Halfway along each brush roller of a pool robot, something must tie the fixed 10 mm axle to the hull and keep the two turning halves apart. From the axle's centre, the halves' end faces are 74 mm across and stand 3.5 mm apart, the brushes sweep a radius of 50 mm, and the hull offers a T-slot 64.5 mm away: it is at least 14.3 mm wide and 2.6 mm deep behind a 3 mm mouth, runs vertically, is entered from below and ends 20 mm above the axle's height. When the robot is set down full of water about 60 N pushes the axle up; the halves turn at 50 rpm under water, and 16,000 pieces are needed a year.

The 3.5 mm gap settles the thickness. A 2.6 mm plate leaves 0.45 mm on each side, so the halves run free and rub only when pushed sideways. I mould it in acetal, which slides well in water without grease.

A disc of 72 mm faces almost the whole end of each half. Its 10.3 mm bore slips over the axle. From the disc an arm tapers to 25.5 mm high at the hull; 60 N up at the axle, 62 mm from the foot, bends it to about 13 MPa in 25.5 × 2.6 mm.

The foot is a cross-bar, 14 mm wide and 2.5 mm thick, that slides up the T-slot and cannot pull out sideways. It starts 62 mm from the axle, 12 mm clear of the brushes. The piece is flat apart from the foot, so the mould parts at one face of the plate.

The part in build123d (millimetres):

```python
"""Roller spacer."""

from math import radians, tan
from build123d import *

CUT = Mode.SUBTRACT
DRAFT = 1
FINE_DRAFT = 0.6
FOOT_X = 100.5
FOOT_T = 2.5
FOOT_W = 14
FOOT_FROM = 44
FOOT_TO = 69.5
AXLE_X = 165
AXLE_Z = 50
AXLE_D = 10
BUSH_BORE = AXLE_D + 0.3
DISC_R, SPACER_T = 37, 2.6


def lean(height, angle=DRAFT):
    """How far a drafted wall runs in over a height."""
    return height * tan(radians(angle))


def rib(places, width, length, z0, z1, draft=FINE_DRAFT, mode=Mode.ADD):
    """Ribs, pads or windows, width by length at z0 and narrowing toward z1."""
    less = 2 * lean(abs(z1 - z0), draft)
    for x, y in places:
        with BuildSketch(Plane((x, y, z0))) as root:
            Rectangle(width, length)
        with BuildSketch(Plane((x, y, z1))) as tip:
            Rectangle(width - less, length - less)
        loft([root.sketch, tip.sketch], ruled=True, mode=mode)


back, low, high = AXLE_X - FOOT_X, FOOT_FROM - AXLE_Z, FOOT_TO - AXLE_Z
with BuildPart() as spacer:
    with BuildSketch():
        Circle(DISC_R - 1)
        Polygon((0, -high), (back, low), (back, high), (0, high), align=None)
        Circle(BUSH_BORE / 2, mode=CUT)
    extrude(amount=SPACER_T / 2, both=True)
    for s in (-1, 1):
        rib([(back - FOOT_T / 2, (low + high) / 2)], FOOT_T, high - low, s * SPACER_T / 2, s * FOOT_W / 2)

result = spacer.part
```
